On a ball screw's shaft, two angular contact bearings are clamped against a shoulder. This part does the clamping, and must not work loose as the screw reverses.

The shaft has an M8 × 0.75 thread that ends 4.6 mm beyond the rear bearing's face. The bearing's inner ring is 12.5 mm in outside diameter. The outer ring and seal start right beside it and stand still, so nothing that turns may touch them. The screw's thrust peaks at 678 N, and the clamping force must stay above that. The fitter tightens to 2.5 N m with a spanner and holds the screw with another. A fixed foot lies 23 mm below the shaft's axis.

It runs indoors, dry, at up to 600 rpm. Yearly need: 1,600.

A spanner needs flats and the bearing needs a square face, so this is turned from 14 mm hexagon bar, in free-cutting steel, and blackened. Face and thread are cut on the same axis.

The hexagon is about 16 mm over its corners and would reach over the seal, which lies only 0.3 mm behind the inner ring's face and could rub. A turned nose, 12 mm in diameter and 0.6 mm high, bears on the 12.5 mm inner ring alone. The whole nut is 5 mm thick and covers the shaft's thread.

At 2.5 N m the clamping force is about 2.5 / (0.2 × 0.008) = 1.6 kN, more than twice the peak thrust.

Reversals could still loosen it, so one flat has an M2.5 cross hole for a set screw. The wall there is (14 - 8) / 2 = 3 mm, which takes a 3 mm screw flush. A brass tip keeps it from marking the fine thread.

The model, in build123d:

```python
"""Lock nut. z = 0 bears on the inner ring"""

from build123d import *

JOURNAL_D = 8
LOCK_NUT_T = 5
LOCK_NUT_FLATS = 14
LOCK_NUT_NOSE_D, LOCK_NUT_NOSE = 12, 0.6  # bears on the inner ring alone
SET_SCREW_D, SET_SCREW_Z = 2.5, (LOCK_NUT_NOSE + LOCK_NUT_T) / 2  # locks the nut
LOW = (Align.CENTER, Align.CENTER, Align.MIN)

with BuildPart() as part:
    with BuildSketch(Plane.XY.offset(LOCK_NUT_NOSE)):
        RegularPolygon(LOCK_NUT_FLATS / 2, 6, major_radius=False)
    extrude(amount=LOCK_NUT_T - LOCK_NUT_NOSE)
    Cylinder(LOCK_NUT_NOSE_D / 2, LOCK_NUT_NOSE, align=LOW)
    Hole(JOURNAL_D / 2)
    with Locations(Location((0, LOCK_NUT_FLATS / 2, SET_SCREW_Z), (-90, 0, 0))):
        Hole(SET_SCREW_D / 2, LOCK_NUT_FLATS / 2)

result = part.part
```
